All power and signals enter a robot arm through two heavy-duty connectors on its base. This part carries them and closes the base's window; fitters take it off to change a battery behind it.

From the window's centre:
- The window is 100 mm square, in a flat face 135 mm wide and 140 mm high, which reaches 68.5 mm down, to the base's underside, and 71.5 mm up.
- Four M4 threads in that face lie on 116 × 120 mm, the greater side upright.
- The connectors stand upright, 30 mm to each side. Each needs an opening of 36 × 82 mm and four M4 screws on 32 × 103 mm, driven from outside.
- An earth wire with an M4 ring lug ends on the inside.

The joint must keep out water jets (IP65) and survive repeated opening. Cable pull is light. 200 a year.

Water could creep along any screw that passes through inside the seal, so the connector screws need blind threads. That sets the thickness. An M4 thread 7.2 mm deep is drilled to 9.3 mm, and a 12 mm plate leaves 2.7 mm of metal behind it.

The outline, 131 × 135 mm, and the two openings are laser cut in 6061-T6. The groove is milled in the back, 2.65 mm wide for a 2 mm cord. Its middle line is 108 mm wide and 114 mm high with 14 mm corner radii, so it runs round the window and passes inside the four fixing screws. An O-ring stays in place through repeated opening better than a loose flat gasket would.

The earth thread is blind too, 6.5 mm deep from the back, in the 24 mm of metal between the openings.

The part in FreeCAD (millimetres):

```python
"""Connector plate."""

import math
import FreeCAD as App
import Part
from FreeCAD import Vector


def corners_of(width, height, x=0, y=0):
    return [(x + i * width / 2, y + j * height / 2) for i, j in ((1, 1), (-1, 1), (-1, -1), (1, -1))]


GROOVE_DEPTH = 1.55
GROOVE_WIDTH = 2.65
PITCH = {3: 0.5, 4: 0.7, 5: 0.8, 6: 1, 8: 1.25, 10: 1}  # M10 is the fine thread M10x1
CLEAR = {3: 3.4, 4: 4.5, 5: 5.5, 6: 6.6, 8: 9}
WINDOW_SEAL = (108, 114, 14)
PLATE = (131, 135, 12)
PLATE_R = 8
PLATE_SCREWS = (116, 120)
CONNECTOR_X, CONNECTOR_SCREWS, CONNECTOR_CUTOUT = 30, (32, 103), (36, 82)  # heavy-duty size 16B
PLATE_EARTH_AT = (0, 20)
BRACKET_THREAD = 6.5
CONNECTOR_POINTS = [p for side in (-1, 1) for p in corners_of(*CONNECTOR_SCREWS, x=side * CONNECTOR_X)]


def rounded_block(width, height, depth, radius, x=0):
    """A block on z = 0, centred on (x, 0), with rounded upright edges."""
    block = Part.makeBox(width, height, depth, Vector(x - width / 2, -height / 2, 0))
    upright = [e for e in block.Edges if e.BoundBox.ZLength > depth / 2]
    return block.makeFillet(radius, upright)


def drilled_depth(d, start, end):
    """A blind thread is drilled three pitches deeper."""
    return abs(end - start) + 3 * PITCH[d]


def drill_size(d):
    return d - PITCH[d]


def cutters(points, d, start, end, kind="drill"):
    """The metal that holes take away."""
    way = Vector(0, 0, math.copysign(1, end - start))
    solids = []
    for x, y in points:
        mouth = Vector(x, y, start)
        solids.append(Part.makeCylinder(d / 2, abs(end - start), mouth, way))
        if kind == "tap":
            solids.append(Part.makeCylinder(drill_size(d) / 2, drilled_depth(d, start, end), mouth, way))
    return solids


def window_seal(grow=0):
    """The O-ring's middle line round the base's window, grown and raised to the groove's depth."""
    width, height, radius = WINDOW_SEAL
    return rounded_block(width + 2 * grow, height + 2 * grow, GROOVE_DEPTH, radius + grow)


def connector_blank():
    blank = rounded_block(*PLATE, PLATE_R)
    for side in (-1, 1):
        blank = blank.cut(rounded_block(*CONNECTOR_CUTOUT, PLATE[2], 3, x=side * CONNECTOR_X))
    return blank


plate = connector_blank()
plate = plate.cut(window_seal(GROOVE_WIDTH / 2).cut(window_seal(-GROOVE_WIDTH / 2)))

holes = cutters(CONNECTOR_POINTS, 4, PLATE[2], PLATE[2] - 7.2, "tap")
holes += cutters(corners_of(*PLATE_SCREWS), CLEAR[4], PLATE[2], 0)
holes += cutters([PLATE_EARTH_AT], 4, 0, BRACKET_THREAD, "tap")
for hole in holes:
    plate = plate.cut(hole)

result = plate.removeSplitter()
Part.show(result)
```
